In a 4:1 planetary reducer this part holds three planets and passes 0.52 N m on to the output. Count forward from the front face of the fixed ring gear, which has 60 teeth at module 0.3. The planets, 20 teeth each, start 0.2 mm behind that face and circle at 6 mm radius round a 20-tooth sun, 6.6 mm across, that starts level with it. Each turns on a pin with a 2.01 mm shank that carries 30 N. Two 8 x 16 x 5 mm bearings lie at 5.5 to 10.5 mm and 30 to 35 mm, the front one kept on by a circlip. A sleeve with a 6 mm hexagon hole starts at 37.5 mm, and the shaft it drives begins at 42.8 mm. The housing's bore is 17.2 mm round the first 4.8 mm, and the part must enter from behind through the ring's 17.5 mm tips. 1,000 a year, greased.

One turned piece of 42CrMo4 keeps the pins, journals and drive in line. It is 42.1 mm long.

At the rear is a 16 mm flange, 4.7 mm thick, which passes the ring gear's tips and grips each pin over 4.3 mm. The pin holes are 2 mm, so the pins press in 0.01 mm tight. They stand at 0, 121.5 and 238.5 degrees: with 20 and 60 teeth, planets mesh only at steps of 360/80 = 4.5 degrees, so exact thirds would not assemble. All three are reamed in one set-up.

The flange's face comes within 0.1 mm of the sun, so a recess 7.5 mm across and 1 mm deep gives the sun room.

The 8 mm journals are ground for a light push fit. A 10 mm shoulder locates the rear bearing, and a 0.9 mm groove takes the circlip. The front end is a hexagon 5.92 mm across and 5 mm long, induction-hardened because it works loosely in its sleeve.

CAD program (CadQuery, mm):

```python
"""Carrier. Its z runs rearward from the hexagon's free end, 42.2 mm in front of the ring gear's front face.

Names that end in _X count rearward from the spindle body's front face; the ring gear's front face is at 102.5.
"""

from math import cos, radians, sin
import cadquery as cq

EDGE = 0.2
RELIEF_W = 1.2
SHAFT_BRG_D, SHAFT_BRG_W = 8, 5  # 688
CLIP_D = 7.6
CLIP_GROOVE_W = 0.9
CARRIER_WAVE_H = 1.5
HEX_AF, HEX_PLAY, HEX_D, HEX_L = 6, 0.08, 7, 5
COUPLING_X, COUPLING_L, COUPLING_PLAY = 55, 10, 0.3
MODULE = 0.3
SUN_TEETH, PLANET_TEETH, PLANETS = 20, 20, 3
RING_TEETH = SUN_TEETH + 2 * PLANET_TEETH
ORBIT_R = MODULE * (SUN_TEETH + PLANET_TEETH) / 2
MESH_STEP = 360 / (SUN_TEETH + RING_TEETH)  # a planet meshes only at whole steps, so the three stand nearly evenly
PLANET_ANGLES = [MESH_STEP * round(k * 360 / PLANETS / MESH_STEP) for k in range(PLANETS)]
PIN_D = 2
CARRIER_X = COUPLING_X + COUPLING_L + COUPLING_PLAY - HEX_L
RIB_X, RIB_END_X, FLANGE_X, FLANGE_END_X = 74, 92, 97.7, 102.4
CARRIER_CLIP_X = RIB_X - CARRIER_WAVE_H - SHAFT_BRG_W
SUN_ROOM_D, SUN_ROOM_L = 7.5, 1  # recess in the carrier


def steps(origin, *rows):
    """A turned contour from rows of (diameter, end)."""
    ends = [0] + [end - origin for _, end in rows]
    return [(d, z0, z1) for (d, _), z0, z1 in zip(rows, ends, ends[1:])]


CARRIER_OUT = steps(CARRIER_X, (HEX_D, CARRIER_X + HEX_L), (SHAFT_BRG_D, CARRIER_CLIP_X - CLIP_GROOVE_W),
                    (CLIP_D, CARRIER_CLIP_X), (SHAFT_BRG_D, RIB_END_X + SHAFT_BRG_W - RELIEF_W),
                    (CLIP_D, RIB_END_X + SHAFT_BRG_W), (10, FLANGE_X), (16, FLANGE_END_X))


def contour(rows):
    """The corners (radius, z) of turned steps, with their free edges broken."""
    points = []
    for before, (d, z0, z1), after in zip([None, *rows], rows, [*rows[1:], None]):
        r = d / 2
        drops = (r - before[0] / 2 if before else 1, r - after[0] / 2 if after else 1)
        c0, c1 = (EDGE if drop > EDGE + 0.15 else 0 for drop in drops)
        points += [(r - c0, z0), (r, z0 + c0), (r, z1 - c1), (r - c1, z1)]
    return list(dict.fromkeys((round(r, 5), round(z, 5)) for r, z in points))


def polar(r, angle):
    return r * cos(radians(angle)), r * sin(radians(angle))


# What is cut away to leave the hexagon, with a flat towards +x
HEX_CORNER_R = (HEX_AF - HEX_PLAY) / 2 / cos(radians(30))
outside_flats = (
    cq.Workplane("XY")
    .circle(HEX_D)
    .polyline([polar(HEX_CORNER_R, angle) for angle in range(30, 390, 60)])
    .close()
    .extrude(HEX_L)
)

carrier = (
    cq.Workplane("XZ")
    .polyline([*contour(CARRIER_OUT), (0, FLANGE_END_X - CARRIER_X), (0, 0)])
    .close()
    .revolve(360, (0, 0, 0), (0, 1, 0))
    .cut(outside_flats)
    .faces(">Z")
    .workplane()
    .hole(SUN_ROOM_D, SUN_ROOM_L)
    .pushPoints([polar(ORBIT_R, angle) for angle in PLANET_ANGLES])
    .hole(PIN_D)
)

result = carrier
```
